- Ends the travel of a hoist trolley on an I-beam. One sits on each side of the web, at both ends of the track.
- Datum: the beam's underside and the plane where the trolley strikes.
- Beam: 9 mm web, flat from 32 mm above the underside; lower flange 127 mm wide.
- Two M16 bolts pass through the web and the pair of stops, 38 mm behind the strike plane, at heights of 62 and 132 mm.
- The beam ends 72 mm behind the outer strike plane.
- Knock: 1.25 kN level on each stop, anywhere across the flange.
- The outer pair must come off to let the trolley on.
- Dry workshop; 800 a year.

A piece of 65 × 65 × 8 mm angle does this job with a saw cut and two holes. One leg lies on the web behind the strike plane. The other stands out 65 mm, just past the flange edge, so it meets the trolley across the whole flange.

At 130 mm long, the standing leg sees 1.25 kN × 57 mm on a modulus of 1,387 mm³. That is 51 MPa even with the knock at its very edge, and the bolted leg sees about 76 MPa at its holes, so mild steel S235 is enough.

The stop begins 32 mm above the beam's underside, where the web becomes flat, so the leg does not ride on the rolled root. The 18 mm holes sit 35 mm either side of its middle and clear M16 bolts. The bolted leg ends 7 mm short of the beam's end.

The part in OpenSCAD (millimetres):

```openscad
// Trolley stop, lying on its side: x = 0 is the web's face and z = 0 the strike plane, with the trolley on the +z side.
// y runs along the web's height from the stop's middle, which sits 97 mm above the beam's underside.

$fn = 96;

STOP_LEG = 65;
STOP_T = 8;
STOP_L = 130;
STOP_HOLE = 18;
STOP_GAUGE = 38;
STOP_ROWS = [-35, 35];
reach = STOP_LEG;
leg = STOP_LEG;
wall = STOP_T;
length = STOP_L;
holes = [for (row = STOP_ROWS) [row, -STOP_GAUGE]];
hole_d = STOP_HOLE;
eps = 0.01;

module angle_profile() {  // without the rolled root radius
    translate([0, -wall]) square([reach, wall]);
    translate([0, -leg]) square([wall, leg]);
}

difference() {
    rotate([90, 0, 0])
        linear_extrude(height = length, center = true)
            angle_profile();

    for (p = holes)
        translate([-eps, p[0], p[1]])
            rotate([0, 90, 0])
                cylinder(d = hole_d, h = wall + 2 * eps);
}
```
